Screen and printer of a bench tester sit in a sloping front panel; 100 a year. Datum: middle of its lower edge, x right, y up the 50° slope.

The housing's 1.5 mm steel wall meets the lower and side edges: 422 mm wide, R20 corners in plan.

The deck's level underside crosses 101 mm above the lower edge, at y 131.8; 14.2 mm behind that line is free below it.

Screen, 0.3 kg: glass 165 × 100 at (79, 69), 1.5 mm clear all round; four M3 fixings, 180 × 92 apart, on its back.

Printer, 0.23 kg: body 102.4 × 56.4 at (−120, 68), bezel 113 × 66, clamped from behind.

A thin overlay is stuck over the slope, so nothing else may stand proud of it but the printer's bezel, which lies on the overlay.

Operators touch and wipe it with alcohol all shift; water must not get in at the edges.

The panel closes a 1.5 mm steel wall, so I make it of the same 1.5 mm DC01 sheet. It can then be welded on without a gap and powder coated with the wall. It is laser cut and bent once.

- **Fold:** at the top the sheet turns level and runs 14 mm back under the deck. This stiffens the strip above the screen, which is only 131.8 − 120.5 = 11 mm wide over a length of 168 mm.
- **Lower corners:** an R20 corner in plan stretches to 20/cos 50° = 31 mm up the slope. The corners are therefore quarter ellipses, 20 × 31 mm.
- **Screen:** a cut-out of 168 × 103 mm leaves the glass its 1.5 mm. Four Ø4.2 holes take clinched standoffs that end flush under the overlay.
- **Printer:** 103 × 57 mm leaves 0.3 mm round the body, and the bezel covers the edge by 4.5 to 5 mm.

CAD program (FreeCAD, mm):

```python
"""Console panel. Lies on the wall's sloping edge; its flange runs back under the deck."""

import FreeCAD as App
import Part
from FreeCAD import Vector
import math

STANDOFF_D = 4.2
SHEET = 1.5
SHEET_EDGE = 0.3  # brushed off the panel's cut edges where a hand meets them
WIDTH = 422
CORNER_R = 20
CREASE_Z = 67
RIM_Z = 168
SLOPE = 50
SLOPE_L = (RIM_Z - CREASE_Z) / math.sin(math.radians(SLOPE))
BROW_FLANGE = 14
SCREEN_AT = (79, 69)
SCREEN_HOLES = (180, 92)
SCREEN_GLASS = (165, 100)
GLASS_ROOM = 1.5
SCREEN_CUTOUT = [side + 2 * GLASS_ROOM for side in SCREEN_GLASS]
PRINTER_AT = (-120, 68)
PRINTER_CUTOUT = (103, 57)


def corners_of(x_span, y_span, centre=(0, 0)):
    return [(centre[0] + i * x_span / 2, centre[1] + j * y_span / 2) for i in (-1, 1) for j in (-1, 1)]


def line(start, end):
    return Part.LineSegment(start, end).toShape()


def window(size, radius, centre):
    corner = Vector(centre[0] - size[0] / 2, centre[1] - size[1] / 2, -SHEET)
    box = Part.makeBox(size[0], size[1], SHEET, corner)
    upright = [e for e in box.Edges if abs(e.tangentAt(e.FirstParameter).z) > 0.99]
    return box.makeFillet(radius, upright)


def flat_sheet(length):
    """The sloping sheet up to the bend, with its two front corners rounded."""
    x = WIDTH / 2
    corner_l = CORNER_R / math.cos(math.radians(SLOPE))

    def corner(side):
        centre = Vector(side * (x - CORNER_R), corner_l, 0)
        ellipse = Part.Ellipse(centre + Vector(0, corner_l, 0), centre + Vector(side * CORNER_R, 0, 0), centre)
        return ellipse.toShape(math.pi / 2, math.pi)

    outline = Part.Wire([
        line(Vector(-x + CORNER_R, 0, 0), Vector(x - CORNER_R, 0, 0)),
        corner(1),
        line(Vector(x, corner_l, 0), Vector(x, length, 0)),
        line(Vector(x, length, 0), Vector(-x, length, 0)),
        line(Vector(-x, length, 0), Vector(-x, corner_l, 0)),
        corner(-1),
    ])
    return Part.Face(outline).extrude(Vector(0, 0, -SHEET))


def folded_flange(start, length):
    """The bend and the flange behind it; the inside radius is one thickness."""
    centre = Vector(-WIDTH / 2, start, -2 * SHEET)
    slope = math.radians(SLOPE)
    run = Vector(0, length * math.cos(slope), -length * math.sin(slope))

    def on_bend(radius, angle):
        return centre + Vector(0, radius * math.sin(angle), radius * math.cos(angle))

    outer = [on_bend(2 * SHEET, a) for a in (0, slope / 2, slope)]
    inner = [on_bend(SHEET, a) for a in (0, slope / 2, slope)]
    section = Part.Wire([
        Part.Arc(*outer).toShape(),
        line(outer[2], outer[2] + run),
        line(outer[2] + run, inner[2] + run),
        line(inner[2] + run, inner[2]),
        Part.Arc(inner[2], inner[1], inner[0]).toShape(),
        line(inner[0], outer[0]),
    ])
    return Part.Face(section).extrude(Vector(WIDTH, 0, 0))


setback = 2 * SHEET * math.tan(math.radians(SLOPE / 2))
bend_y = SLOPE_L - setback
panel = flat_sheet(bend_y).fuse(folded_flange(bend_y, BROW_FLANGE - setback)).removeSplitter()

# Front, corners and sides of the top face; the chamfer follows the sides on round the bend
top_edges = [e for e in panel.Edges if abs(e.CenterOfMass.z) < 0.001 and e.CenterOfMass.y < bend_y - 1]
panel = panel.makeChamfer(SHEET_EDGE, top_edges)

cutouts = [window(SCREEN_CUTOUT, GLASS_ROOM, SCREEN_AT), window(PRINTER_CUTOUT, 1, PRINTER_AT)]
for x, y in corners_of(*SCREEN_HOLES, SCREEN_AT):
    cutouts.append(Part.makeCylinder(STANDOFF_D / 2, SHEET, Vector(x, y, -SHEET)))

result = panel.cut(cutouts)
Part.show(result)
```
